This part closes the top of a picking cart's base. Two pillars that carry the tray stand on it. Datum: its upper face, midway between the pillars; x across, y to the tail, mm.

- Below: side frames at x = ±228 to ±273; M4 threads at x = ±130 and ±195, y = ±82. A flat lid lies directly on top, screwed down at x = ±195, y = ±55.
- Pillars: 11 mm hollow locating pins at x = ±242, y = ±81, round M8 screws that clamp each pillar through this plate to the side frame; cable grommets 30 across at x = ±250, y = 0. Each brings 300 N down and 20 N·m fore and aft.
- Battery 198 x 166 and its strap 298 x 50 lift out at the centre.
- Tail corners: (275, 105), (230, 240), (185, 292). M4 screws pass through the plate into the tail cover's nuts at (±244.7, 154.9) and (±129.5, 279).
- A nose panel slopes down 15° from y = -105 and needs support; screws under it are reached from above at x = ±70, y = -200 and at x = ±213, y = -125.
- 22 mm controls at y = 145, x = -130, -70, -15, 40, 105, and at (-200, 185); aerial (160, 120); camera (0, 235), on a pedestal with a 14 x 21 spigot and M3 screws at x = ±12.5.
- 200 yearly.

Nearly everything on this plate is a hole, so it is laser cut from one sheet of 5052 aluminium and folded once.

The lid lies flat on it, which means the eight M4 screws to the frame must be countersunk. Their sinks are 2.35 mm deep. In 4 mm sheet 1.65 mm remains under the head; in 3 mm only 0.65 would. The pillars stand above the side frames, so their 300 N goes through the plate in compression.

The hatch is a cross: 206 x 182 mm for the battery and 310 x 64 mm for the strap, which leaves more metal than one large rectangle. Pin holes are 11.4 mm, so the pillars drop in and still stand in place.

At the front the sheet bends down 15 degrees into a lip, up to 160 mm long, that carries the nose panel. Two 110 x 80 mm windows in it let a driver through to the inner two screws below; the outer two lie 13 mm beside the lip. The lid's own four screws go into pressed-in nuts.

The model, in CadQuery:

```python
"""Top plate. Heights count from the floor: the upper face, the brief's datum, lies at z = 397."""

from math import cos, radians, sin, tan
import cadquery as cq

HALF_WIDTH, BAY = 275, 105  # half the plate's width; the fold and the tail's first corners lie BAY before and behind the middle
TAIL = [(HALF_WIDTH, BAY), (230, 240), (185, 292)]  # plan of the tail, right half
LIP_SCREW = 13
DECK_TOP = 400
DECK = 3
DECK_SLOPE = 15
TOP_PLATE, TOP_SINK = 4, 9.2
TOP_LIP = [(200, 0), (200, 105), (170, 138), (0, 160)]  # carries the nose panel: x, distance down the slope
PLATE_TOP = DECK_TOP - DECK
BEND_RADIUS = 5  # inside
PILLAR_X = 242
PORT_Y = 81
SLEEVE = (11, 9, 10)
SLEEVE_PLAY = 0.4
CABLE_WAY = 25
PILLAR_WAY_X = 250
DECK_CAMERA_AT = (0, 235)
PEDESTAL_WAY, PEDESTAL_LINING, PEDESTAL_SCREW_X = (11, 18), 1.5, 12.5  # passes the camera's USB plug; its spigot lines the top plate's hole
PANEL_Y = 145  # the controls stand behind the battery's lid
WHIP_AT, MAIN_SWITCH_AT, SERVICE_AT = (160, 120), (105, PANEL_Y), (-130, PANEL_Y)
BUTTONS_AT = [(x, PANEL_Y) for x in (-70, -15, 40)]  # reset, start, brake release
RELEASE_AT = (-200, 185)
PANEL_HOLE, SMA_HOLE = 22.3, 6.5  # 22 mm control gear; SMA bulkhead socket
WALL_SCREW_Y = 82
BATTERY = (198, 166, 170)
HATCH, STRAP_HATCH = (BATTERY[0] + 8, BATTERY[1] + 16), (310, 64)  # battery and strap lift out through the top plate
CLEAR = {3: 3.4, 4: 4.5, 5: 5.5, 6: 6.6, 8: 9}
CLINCH_HOLE = {3: 4.2, 4: 5.4, 5: 6.4, 6: 8.7}  # no sheet is tapped: each screw runs right through a hardened clinch nut, which bears more than the screw
Z = cq.Vector(0, 0, 1)
SIDES = (1, -1)


def grid(across, along):
    return [(sx * across / 2, sy * along / 2) for sx in SIDES for sy in SIDES]


def both_halves(half):
    """A plan's right half joined to its mirror image."""
    return half + [(-x, y) for x, y in half[::-1] if x]


def on_lips(chain, shares):
    """Screw places on the lips of a chain: shares lists, for each edge, how far along it they stand."""
    corners = [cq.Vector(x, y, 0) for x, y in chain]
    places = [a + (b - a) * share + Z.cross((b - a).normalized()) * LIP_SCREW
              for a, b, some in zip(corners, corners[1:], shares) for share in some]
    return [(p.x, p.y) for p in places]


def windows(plane, size, corner, *centres, depth=12):
    """Cutter for round-cornered openings, both ways from a plane."""
    opening = cq.Sketch().push(centres).rect(*size).reset().vertices().fillet(corner)
    return cq.Workplane(plane).placeSketch(opening).extrude(depth, both=True)


TOP = cq.Plane(origin=(0, 0, PLATE_TOP), xDir=(1, 0, 0), normal=(0, 0, 1))
SLOPE = cq.Plane(origin=(0, -BAY, PLATE_TOP), xDir=(1, 0, 0),
                 normal=(0, -sin(radians(DECK_SLOPE)), cos(radians(DECK_SLOPE))))
TAIL_SHARES = [(0.4,), (), (0.15, 0.85), (), (0.6,)]
DECK_REAR_SCREWS = on_lips(both_halves(TAIL), TAIL_SHARES)
LID_SCREWS = grid(390, 110)
TOP_SCREWS = [(x, s * WALL_SCREW_Y) for s in SIDES for x in (-195, -130, 130, 195)]
PILLARS = grid(2 * PILLAR_X, 2 * PORT_Y)
PEDESTAL_SCREWS = [(DECK_CAMERA_AT[0] + s * PEDESTAL_SCREW_X, DECK_CAMERA_AT[1]) for s in SIDES]

# the flat and the lip both stop short of the fold, where the bend joins them
outer = BEND_RADIUS + TOP_PLATE
setback = outer * tan(radians(DECK_SLOPE / 2))
fold_y = -BAY + setback
lip_x = TOP_LIP[0][0]


def on_bend(radius, angle):
    """A point of the bend's section, angle degrees round from the flat."""
    return (fold_y - radius * sin(radians(angle)), PLATE_TOP - outer + radius * cos(radians(angle)))


flat = (
    cq.Workplane(TOP)
    .polyline(both_halves([(HALF_WIDTH, fold_y), *TAIL]))
    .close()
    .extrude(-TOP_PLATE)
)
lip = (
    cq.Workplane(SLOPE)
    .polyline(both_halves([(lip_x, -setback)] + [(x, -down) for x, down in TOP_LIP[1:]]))
    .close()
    .extrude(-TOP_PLATE)
)
bend = (
    cq.Workplane("YZ")
    .moveTo(*on_bend(outer, 0))
    .threePointArc(on_bend(outer, DECK_SLOPE / 2), on_bend(outer, DECK_SLOPE))
    .lineTo(*on_bend(BEND_RADIUS, DECK_SLOPE))
    .threePointArc(on_bend(BEND_RADIUS, DECK_SLOPE / 2), on_bend(BEND_RADIUS, 0))
    .close()
    .extrude(lip_x, both=True)
)

plate = (
    flat.union(bend).union(lip)
    .cut(windows(TOP, HATCH, 5, (0, 0)))
    .cut(windows(TOP, STRAP_HATCH, 10, (0, 0)))
    .cut(windows(SLOPE, (110, 80), 15, *[(s * 70, -80) for s in SIDES]))  # the inner screws under the nose panel are driven through these
    .cut(windows(TOP, (120, 65), 15, *[(s * 105, 212) for s in SIDES]))
    .cut(windows(TOP, [size + 2 * PEDESTAL_LINING + 0.5 for size in PEDESTAL_WAY], 2 + PEDESTAL_LINING, DECK_CAMERA_AT))
)

result = (
    plate.faces(">Z").workplane(origin=(0, 0, PLATE_TOP))
    .pushPoints(TOP_SCREWS).cskHole(CLEAR[4], TOP_SINK, 90)
    .pushPoints(PILLARS).hole(SLEEVE[0] + SLEEVE_PLAY)
    .pushPoints([(s * PILLAR_WAY_X, 0) for s in SIDES]).hole(CABLE_WAY + 6)  # clears the grommet's brim
    .pushPoints(DECK_REAR_SCREWS).hole(CLEAR[4])
    .pushPoints(LID_SCREWS).hole(CLINCH_HOLE[4])
    .pushPoints(PEDESTAL_SCREWS).hole(CLEAR[3])
    .pushPoints(BUTTONS_AT + [MAIN_SWITCH_AT, SERVICE_AT, RELEASE_AT]).hole(PANEL_HOLE)
    .pushPoints([WHIP_AT]).hole(SMA_HOLE)
)
```
